Two of these stand side by side as the column of a desk-top robot arm, 40,000 a year. The datum is the turning axis and the top of the turntable. An M3 shoulder pin crosses 5 mm ahead and 123 mm up, and an M3 pin for the lifting cylinder crosses 3 mm behind and 63 mm up. Below the datum lie two discs, 6 mm deep in all, which slide on the baseboard; their slots are 3 mm wide and 26.9 mm long, with the middle 0.5 mm behind the axis. On top lies a 3 mm foot plate, screwed down to both discs, from 14 mm behind to 12 mm ahead, with a 2.9 mm slot open from its rear edge to 2 mm ahead. A tie plate comes down from above and should jam about 45 mm up; its slot is 21.7 mm long and starts 12 mm ahead. The arm pulls the pair forward with 0.2 N m. No glue is allowed.

Everything here lies in one plane, so this is a flat plate, laser-cut from 3 mm plywood to fill the 3 mm slots.

The toe is 27 mm long, 0.1 mm more than its slots. It goes 5.5 mm down, through one disc and most of the other, and stays 0.5 mm clear of the baseboard. A 2.9 mm notch, open to the front and ending 2 mm ahead of the axis, interlocks with the foot plate, which then keeps the toe from lifting out.

The front edge is upright, and the rear edge slants, from 26 mm deep at the foot to 14 mm at the top. That is 1 mm in 10, so the tie plate jams where the depth is 21.7 mm, about 46 mm up. The top is rounded to 7 mm round the pin. Pin holes are 3.3 mm.

The weakest section is the 16 mm behind the notch: 100 N mm / 128 mm³ = 0.8 MPa.

The model, in CadQuery:

```python
"""Column side."""

import cadquery as cq

PLY = 3
LAP = PLY - 0.1  # the open slot of a cross-lap grips the sheet
LEAD = 0.5  # lead-in on the corners of every tab and at the mouth of every lap
PIVOT_HOLE = 3.3
TABLE_T = 2 * PLY
COLUMN_FRONT, COLUMN_REAR, COLUMN_TOP_R = 12, -14, 7
COLUMN_H, CRADLE_PIVOT = 123, (-3, 63)
SHOULDER_AT = (COLUMN_FRONT - COLUMN_TOP_R, COLUMN_H)
TOE_FRONT, NOTCH_END = 13, 2  # each side is cross-lapped with the foot, which holds its toe down
TOE_H = TABLE_T - 0.5  # the toes key the lower disc to the turntable


def corners(body, *points):
    """The sheet's upright edges at the points."""
    return body.newObject(
        [body.edges(cq.selectors.NearestToPointSelector((x, y, PLY / 2))).val() for x, y in points]
    )


notch_low, notch_top = (PLY - LAP) / 2, (PLY + LAP) / 2
sole = [(COLUMN_REAR, -TOE_H), (TOE_FRONT, -TOE_H)]
side = (
    cq.Workplane("XY")
    .moveTo(*sole[0])
    .lineTo(*sole[1])
    .lineTo(TOE_FRONT, notch_low)
    .lineTo(NOTCH_END, notch_low)
    .lineTo(NOTCH_END, notch_top)
    .lineTo(COLUMN_FRONT, notch_top)
    .lineTo(COLUMN_FRONT, COLUMN_H)
    .threePointArc(
        (SHOULDER_AT[0], COLUMN_H + COLUMN_TOP_R),
        (COLUMN_FRONT - 2 * COLUMN_TOP_R, COLUMN_H),
    )
    .lineTo(COLUMN_REAR, PLY)
    .close()
    .pushPoints([SHOULDER_AT, CRADLE_PIVOT])
    .circle(PIVOT_HOLE / 2)
    .extrude(PLY)
)
side = corners(side, *sole, (TOE_FRONT, notch_low), (COLUMN_FRONT, notch_top)).chamfer(LEAD)

result = side
```
